Pressing the reset of an overload relay must lay a tripped rocker back, yet keep the coil circuit open until the button is let go. This part links button and mechanism. x and z are in the relay's frame, z toward the front.

- The button sits on this part at x 42, its socket ending at z 90. Stroke: 3 mm inward.
- The moulded guide runs from z 72 to 32.5 and narrows to 4.3 by 3.3 mm. Its lower end is the outward stop.
- The rocker turns about x 48, z 14.5; untripped, its flat front face is at z 15.8. Its fork, at x 42, leaves a slot 3.6 wide. It must be pushed slightly past level.
- Under the fork lies the contact bridge, top at z 12.7 when closed. Hold it at least 2 mm open at full press.
- A return spring, 5.2 outside and 0.4 wire, stands between the fork and z 27.8. It should hang on this part during assembly.
- One per pole, three per relay: 9,000 a year.

Two jobs in one stroke call for two feet on one stalk. The part is flat, 3 mm thick throughout, so it is injection moulded lying in the parting, in glass-filled PBT. The gate is at the top end, where the button hides its mark.

The stalk is 4 by 3 mm and slides in the guide with about 0.15 mm a side at its tightest. A cross arm at z 27.8 to 32.5 stops against the guide's end and seats the spring.

The stem, 2.5 wide, passes through the rocker's fork and ends at z 13.2, 0.5 above the closed bridge. Fully pressed, it holds the bridge 2.5 mm open. The finger at x 52.8 has a round tip at z 18.1 and ends its stroke 0.7 mm past the level rocker's face.

Below the arm the stem is 3.4 by 3 mm. That is 4.53 across corners, against 4.4 inside the spring, so the end coil grips it.

The part in CadQuery (millimetres):

```python
"""Trip plunger. Drawn lying: Y here is the relay's z, and Z the thickness. The stem carries the trip spring and keeps the bridge open while the finger lays the rocker back"""

import cadquery as cq

RELAY_FLOOR = 14.5
PLUNGER_X = 42
PLUNGER_W = 4
PLUNGER_T = 3
PLUNGER_TOP = 90
STEM_W, PLUNGER_ARM, FINGER_X, FINGER_R = 2.5, (27.8, 32.5), 52.8, 1.2
STEM_ROOT = (3.4, 1.2)  # its corners grip the trip spring's end coil
ROCKER_T = 2.6
RESET_TRAVEL = 3
RESET_PAST = 0.7
LATCH_FACE = RELAY_FLOOR + ROCKER_T / 2
TRIP_SPRING = (5.2, 0.4, 9, 22, PLUNGER_ARM[0] - LATCH_FACE)

(low, high), shoulder = PLUNGER_ARM, PLUNGER_X - TRIP_SPRING[0] / 2
finger = LATCH_FACE + RESET_TRAVEL - RESET_PAST + FINGER_R

result = (
    cq.Workplane("XY")
    .moveTo(shoulder, low)
    # stem and its root
    .hLineTo(PLUNGER_X - STEM_ROOT[0] / 2)
    .vLineTo(low - STEM_ROOT[1])
    .hLineTo(PLUNGER_X - STEM_W / 2)
    .vLineTo(LATCH_FACE - ROCKER_T)
    .hLineTo(PLUNGER_X + STEM_W / 2)
    .vLineTo(low - STEM_ROOT[1])
    .hLineTo(PLUNGER_X + STEM_ROOT[0] / 2)
    .vLineTo(low)
    # finger
    .hLineTo(FINGER_X - FINGER_R)
    .vLineTo(finger)
    .threePointArc((FINGER_X, finger - FINGER_R), (FINGER_X + FINGER_R, finger))
    .vLineTo(high)
    # plunger
    .hLineTo(PLUNGER_X + PLUNGER_W / 2)
    .vLineTo(PLUNGER_TOP)
    .hLineTo(PLUNGER_X - PLUNGER_W / 2)
    .vLineTo(high)
    .hLineTo(shoulder)
    .close()
    .extrude(PLUNGER_T / 2, both=True)
    .faces("<Y")
    .edges()
    .chamfer(0.5)  # finds the rocker's fork
)
```
